- Front side of a tube pump's frame; 400 a year; gets wet.
- Datum: rotor axis on the inner face; u right, v up, seen from the front.
- Rotor bearing: 28 × 8 mm, 175 N.
- Track: 10 mm hinge pin at 48, −14, held by an M4 screw, 170 N; 10 mm stop pin at −46, −0.5.
- Latch: 8 mm pivot, pressed in and made 0.03 mm over size for that, at −53, −48; 6 mm stop pin at −25, −38.
- Cross plate: M5 screws at 46, 7 and 46, 33; 5 mm dowel at 46, 20.
- Tube comb: lies on top at v 42, M4 screw at u −38.
- Outside: a flat sheet wall, through which M5 studs enter at ±54, 22 and ±38, −50. Its slot, 14 mm high, runs left from the axis; cover it until another part takes over at u −59.5.
- Room: u −74 to 80.

This plate sets the distance between rotor and track, so bearing seat, hinge socket and pin holes should be cut in one clamping. They all open on the inner face, which allows that. I mill it from 6061.

Depth, not strength, sets the 10 mm. The bearing seat takes 8 mm and leaves a 2 mm lip round a 24 mm hole; 175 N on 28 × 8 mm is only 0.8 MPa. At the hinge, a 3 mm socket and a 4.4 mm counterbore leave 2.6 mm between them. The M5 threads get two diameters.

The outer face must lie flat on the wall, so the screw heads on that side are sunk. Holes for the two stop pins are 0.02 mm under size, for a press fit.

On the left the outline runs out to u −72 over a height of about 33 mm. It covers the wall's slot and overlaps the next part by 12.5 mm. The comb's screw enters the top edge in mid-thickness.

CAD program (build123d, mm):

```python
"""Front end plate."""

from math import cos, radians, sin, tan
from build123d import *

X, Y, Z = Vector(1, 0, 0), Vector(0, 1, 0), Vector(0, 0, 1)
ON = (Align.CENTER, Align.CENTER, Align.MIN)
UNDER = (Align.CENTER, Align.CENTER, Align.MAX)
PITCH = {3: 0.5, 4: 0.7, 5: 0.8, 6: 1.0}
CLEAR = {3: 3.4, 4: 4.5, 5: 5.5, 6: 6.6}
COUNTERBORE = {4: (8, 4.4), 5: (10, 5.4)}  # diameter, depth
LEAD_IN = 0.5
PIN_FIT = 0.02  # holes for pressed pins are reamed so much under size
OUTLET_U = -38
MAIN_BEARING, ROLLER_BEARING = (12, 28, 8), (6, 15, 5)  # 6001-2RS and 696-2RS: bore, outside, width
SEAT_PLAY = 0.01
MAIN_SEAT, ROLLER_SEAT = [(outside + SEAT_PLAY, width) for bore, outside, width in (MAIN_BEARING, ROLLER_BEARING)]
END_T = 10
END_R = 8
END_LIP_D = 24
END_U, END_V = (-62, 60), (-58, 42)
END_NOSE = (-72, 18)  # covers the wall's slot and overlaps the next part
END_WINDOW, END_WINDOW_V = (32, 26), -37
HINGE = (48, -14)
ROD_SOCKET_D = 10.1
ROD_SOCKET = 3
BED_TOP = -6
LIP_V = -18
HEEL_DROP = 3
BED_OVERRUN = 0.5  # the shut track lies on the latch, and has this room to rise while the latch passes dead centre
STOP_PIN_D = 10
STOP_PIN = (-46, BED_TOP + BED_OVERRUN + STOP_PIN_D / 2)
CROSS_T = 10
CROSS_U = HINGE[0] + HEEL_DROP - CROSS_T / 2
CROSS_SCREWS = (7, 33)
CROSS_DOWEL = 20
COMB_THREAD_L = 10
DOWEL_D = 5
LATCH_THROW = 25
LATCH_PAST = 3
BAR_D = 10
LATCH_BAR = (LATCH_THROW * sin(radians(LATCH_PAST)), LATCH_THROW * cos(radians(LATCH_PAST)))
LATCH_PIVOT = (-53, LIP_V - BAR_D / 2 - LATCH_BAR[1])
ARM_HALF = 7
LATCH_STOP_D, LATCH_STOP_AT = 6, 28
LATCH_STOP = (LATCH_PIVOT[0] + LATCH_STOP_AT, LATCH_PIVOT[1] + ARM_HALF + LATCH_STOP_D / 2)
PIVOT_D = 8
MOUNTS = [(-54, 22), (54, 22), (-38, -50), (38, -50)]


def at(point, way=Z, across=None):
    """A place whose z points along way."""
    way = Vector(way)
    return Location(Plane(Vector(point), x_dir=across or (Y if abs(way.X) > 0.9 else X), z_dir=way))


def holes(places, d, depth):
    """Flat-bottomed holes that run from each place against its z."""
    with Locations(*places):
        Cylinder(d / 2, depth, align=UNDER, mode=Mode.SUBTRACT)


def drilled(places, d, depth):
    """Blind holes that end in the drill's point."""
    holes(places, d, depth)
    with Locations(*[place * Location((0, 0, -depth), (180, 0, 0)) for place in places]):
        Cone(d / 2, 0, d / 2 * tan(radians(20)), align=ON, mode=Mode.SUBTRACT)


def tapped(places, d, depth):
    """Blind threads, drilled three pitches deeper."""
    drilled(places, d - PITCH[d], depth + 3 * PITCH[d])
    holes(places, d, depth)


def counterbored(places, d, depth):
    holes(places, CLEAR[d], depth)
    holes(places, *COUNTERBORE[d])


def level(points, z):
    return [Location((x, y, z)) for x, y in points]


def slab(size, radius, height, place=Location(), mode=Mode.ADD):
    """A rectangle with round corners, extruded from place along its z."""
    with BuildSketch(Plane(place)) as sketch:
        RectangleRounded(*size, radius)
    extrude(sketch.sketch, height, mode=mode)


def round_edges(part, d, z):
    return [e for e in part.edges().filter_by(GeomType.CIRCLE) if abs(e.radius - d / 2) < 0.01 and abs(e.arc_center.Z - z) < 0.01]


def make_rear_end_plate():
    """Its inner face is z = 0."""
    (u0, u1), (v0, v1), (nose_u, nose_v) = END_U, END_V, END_NOSE
    with BuildPart() as plate:
        with BuildSketch() as side_view:
            Polygon((u0, v0), (u1, v0), (u1, v1), (u0, v1), (nose_u, nose_v), (nose_u, -nose_v), align=None)
            fillet(side_view.vertices(), END_R)
        extrude(amount=-END_T)
        slab(END_WINDOW, END_R, -END_T, Pos(0, END_WINDOW_V), Mode.SUBTRACT)
        holes([Location()], *MAIN_SEAT)
        chamfer(round_edges(plate, MAIN_SEAT[0], 0), LEAD_IN)
        holes([Location()], END_LIP_D, END_T)
        holes(level([HINGE], 0), ROD_SOCKET_D, ROD_SOCKET)
        counterbored([at((*HINGE, -END_T), -Z)], 4, END_T)
        holes(level([STOP_PIN], 0), STOP_PIN_D - PIN_FIT, END_T)
        counterbored([at((CROSS_U, v, -END_T), -Z) for v in CROSS_SCREWS], 5, END_T)
        holes(level([(CROSS_U, CROSS_DOWEL)], 0), DOWEL_D, END_T)
        holes(level([LATCH_STOP], 0), LATCH_STOP_D - PIN_FIT, END_T)
        holes(level([LATCH_PIVOT], 0), PIVOT_D, END_T)
        holes(level(MOUNTS, 0), 5, END_T)
        tapped([at((OUTLET_U, v1, -END_T / 2), Y)], 4, COMB_THREAD_L)
    return plate.part


with BuildPart() as plate:
    add(make_rear_end_plate())
    mirror(about=Plane.XY, mode=Mode.REPLACE)

result = plate.part
```
